A narrow water tank hangs in a robot that climbs up, down and sideways, so its water gathers at a different side each time. Design the insert that brings the water to a wick in the middle. Measured from the tank's floor, the inside is 102 mm long, 17 mm deep and 32 mm high; a welding tongue 1.2 mm high runs along the foot of the back wall. On one side, from 36 to 48 mm off the middle, the filler's channel opens through that wall, from the floor to 6.4 mm up, and must stay free. The wick, 8 mm thick and tilted by 15°, comes from the front at mid-length and ends 17 mm up, about 3 mm from the back wall, and must be pushed gently forward. Four fins hang from the roof to 19.6 mm above the floor, at 13 and 39 mm either side of the middle and about 2.5 mm off the back wall. The insert goes in before the floor is welded on and can't be replaced.

Felt carries water by itself in any position, so a flat strip along the back wall replaces pipes and valves. It is 100 mm long and reaches both ends of the tank, where the water lies when the robot drives sideways.

Its thickness of 3 mm fills the gap behind the wick. The wick's slanted end sinks into it by up to 1.3 mm, and the felt pushes back like a soft spring. The fins, about 2.5 mm off the wall, pinch its upper part.

The main band is 20 mm high. A leg 36 mm wide goes down from its middle and stands on the welding tongue, so the band can't slip below the wick. Beside the leg the band ends 11.6 mm above the floor, clear of the filler's channel. The top ends 0.4 mm under the roof. Polyester felt doesn't rot in water, and the outline is die-cut in one stroke.

The model, in CadQuery:

```python
"""Feed strip. Felt along the tank's back wall: it brings the water from either end to the wick, and presses that forward.
Drawn flat: y points up from the middle of the band, 21.6 mm above the tank's floor, and z points forward from the back wall. TANK_Z and FEED_Z count from the window pane"""

import cadquery as cq

TANK_Z = 15.8
TANK_WALL = 1.6
TANK_RIM, TONGUE_H = TANK_Z + TANK_WALL, 1.2
FEED = (100, 20, 3)
FEED_LEG = 36
FEED_Z = 39

leg_h = FEED_Z - TANK_RIM - TONGUE_H
leg = cq.Workplane(origin=(0, -leg_h, 0)).box(FEED_LEG, leg_h, FEED[2], centered=(True, False, False))  # it stands on the floor's tongue

strip = (
    cq.Workplane()
    .box(*FEED, centered=(True, True, False))
    .edges("|Z")
    .fillet(2)
    .union(leg)
)

result = strip
```
